- Pivot of a folding ladder's hinge, turned every time the ladder is opened or folded.
- It passes through four steel plates, each 2.5 mm thick with a 12.2 mm hole. Datum is the middle of the stack; the outer faces are at ±5.2 mm, including running play.
- On the inner side (+) lies a steel washer, 28 mm across and 3 mm thick, with a 10.2 mm hole.
- The two middle plates pull against the two outer ones with 9 kN in use and 15 kN at proof load.
- The plates must stay free to turn after fitting, and nothing may work loose.
- Hands and clothes brush past both ends. Rain.
- Fitted at a bench with a small press; 100,000 a year.

The joint must be closed for good without clamping the plates. A shoulder does that: the 12 mm shank runs from -5.3 to +5.3 mm, 0.2 mm longer than the stack. The washer seats on the shoulder, and the 10 mm tail is peened over it. The washer's thrust goes into the shoulder and the plates keep their play, as long as the shank itself does not swell. Under a straight press it would: spreading the 14 mm head takes about 154 mm² × 500 MPa = 77 kN, which is 680 MPa in the shank, far beyond C10C's yield point, and the shank would jam in its 12.2 mm holes. So the tail is closed by orbital riveting, which a small bench press does with some 15 kN, or 130 MPa in the shank.

The middle plates load the shank across two planes, so shear is 9,000 / (2 × 113) = 40 MPa, and 66 MPa at proof load. C10C carries that and is soft enough to head and peen cold. The rivet is cold headed and zinc plated.

The outer end is a 28 mm dome, 5 mm high, which covers the hole widely and slopes down to a 1 mm rim, so little can catch on clothes. The peened end is a smaller dome, 14 mm across and 2 mm high, on the washer.

CAD program (CadQuery, mm):

```python
"""Pivot rivet."""

import math

import cadquery as cq

PLATE = 2.5
PLATE_PLAY = 0.2
PIVOT_D, PIVOT_TAIL, DOME_D, DOME_H = 12, 10, 28, 4
FORK = PLATE + PLATE_PLAY  # half the gap between the outer shells
CHEEK = FORK + PLATE


def make_dome(d, high, rim=1):
    rise = high - rim
    radius = ((d / 2) ** 2 + rise**2) / (2 * rise)
    on_arc = (d / 4, high - radius + math.sqrt(radius**2 - (d / 4) ** 2))
    return (
        cq.Workplane("XZ")
        .lineTo(d / 2, 0)
        .lineTo(d / 2, rim)
        .threePointArc(on_arc, (0, high))
        .close()
        .revolve(360, (0, 0, 0), (0, 1, 0))
    )


def make_shoulder_rivet(head_d, head_h, d, tail_d, grip):
    """From the hinge's outer face through its shells; its tail is peened over the piece on the inner face."""
    head = make_dome(head_d, head_h).rotate((0, 0, 0), (1, 0, 0), 180).translate((0, 0, -CHEEK - 0.1))
    shank = cq.Workplane("XY", origin=(0, 0, -CHEEK - 0.1)).circle(d / 2).extrude(CHEEK + 0.1 + grip[0])
    tail = cq.Workplane("XY").circle(tail_d / 2).extrude(grip[1])
    peened = make_dome(1.4 * tail_d, 2, 0.6).translate((0, 0, grip[1]))
    return head.union(shank).union(tail).union(peened)


PIVOT_RIVET = (DOME_D, DOME_H + 1, PIVOT_D, PIVOT_TAIL, (CHEEK + 0.1, CHEEK + 0.1 + DOME_H - 1))

result = make_shoulder_rivet(*PIVOT_RIVET)
```
